One pin in a cold head's crank drives two things at a 12.5 mm radius: a yoke, through an 8 × 22 × 7 mm ball bearing, and a valve rotor, through a slot. With the bearing's mid-plane as datum, the crank's face is at +7 mm and has a 7 mm hole, 20 mm deep, chamfered 0.8 mm × 45° to 8.6 mm at its mouth; the yoke fills −6 to +6 mm; the rotor's slot is 6.2 mm wide, opens to 8.2 mm at its mouth at −8.5 mm, and ends at −18 mm. The yoke loads the bearing with 370 N and the rotor resists with 192 N, for 35 million dry turns in helium. The pin enters the slot blind at assembly; 400 a year.

The slot rubs on the pin's tip without oil, so the pin is 440C, turned, hardened to 54 HRC and ground.

From the crank outwards it steps down towards the rotor. A 7.03 mm shank is pressed 14 mm into the crank. An 11 mm collar, 3.5 mm long, spaces the bearing off the crank, so the yoke clears the crank's face by 1 mm. The bearing sits on an 8.006 mm journal, and a clip in a 6 mm groove keeps it there.

The tip is 5.96 mm and ends at −17 mm, 1 mm short of the slot's floor. Its last 2 mm taper to 3 mm, so it can enter the 8.2 mm mouth up to 2.6 mm off centre.

The shank's root carries both loads: 370 × 7 + 192 × 19 = 6,240 N mm if they align. On 34 mm³ that is 183 MPa, low for this steel. A 0.8 mm fillet eases the corner.

CAD program (build123d, mm):

```python
"""Crank pin."""

from build123d import *

ROLLER_W = 7
PIN_D = 8
PIN_SHANK_D = 7
PIN_TIP_D = 6
PIN_COLLAR_D = 11
TIP_FIT, JOURNAL_FIT, SHANK_FIT = PIN_TIP_D - 0.04, PIN_D + 0.006, PIN_SHANK_D + 0.03
PIN_TIP_X, PIN_NOSE_D, PIN_NOSE, PIN_SHANK_L, PIN_ROOT, CLIP_D, CLIP_T = -17, 3, 2, 14, 0.8, 6, 0.7
CRANK_X = 7
UP = Align.CENTER, Align.CENTER, Align.MIN


def disc(d, z0, z1, mode=Mode.ADD):
    with Locations((0, 0, z0)):
        Cylinder(d / 2, z1 - z0, align=UP, mode=mode)


def taper(d0, d1, z0, z1, mode=Mode.SUBTRACT):
    with Locations((0, 0, z0)):
        Cone(d0 / 2, d1 / 2, z1 - z0, align=UP, mode=mode)


def groove(inside, outside, z0, width):
    band = Solid.make_cylinder(outside / 2, width) - Solid.make_cylinder(inside / 2, width)
    add(Pos(0, 0, z0) * band, mode=Mode.SUBTRACT)


def rims(part, *places):
    """The circular edges about z that lie at the given (diameter, height)."""
    return [e for e in part.edges().filter_by(GeomType.CIRCLE) for d, z in places
            if abs(e.radius - d / 2) < 1e-4 and (e.arc_center - Vector(0, 0, z)).length < 1e-4]


end = CRANK_X + PIN_SHANK_L
with BuildPart() as p:
    taper(PIN_NOSE_D, TIP_FIT, PIN_TIP_X, PIN_TIP_X + PIN_NOSE, Mode.ADD)  # finds the rotor's slot from 10 degrees off
    disc(TIP_FIT, PIN_TIP_X + PIN_NOSE, -CRANK_X)
    disc(JOURNAL_FIT, -CRANK_X, ROLLER_W / 2)
    disc(PIN_COLLAR_D, ROLLER_W / 2, CRANK_X)
    disc(SHANK_FIT, CRANK_X, end)
    chamfer(rims(p, (JOURNAL_FIT, -CRANK_X), (SHANK_FIT, end)), 0.5)
    fillet(rims(p, (SHANK_FIT, CRANK_X)), PIN_ROOT)
    groove(CLIP_D, PIN_COLLAR_D, -ROLLER_W / 2 - CLIP_T - 0.05, CLIP_T + 0.05)

result = p.part
```
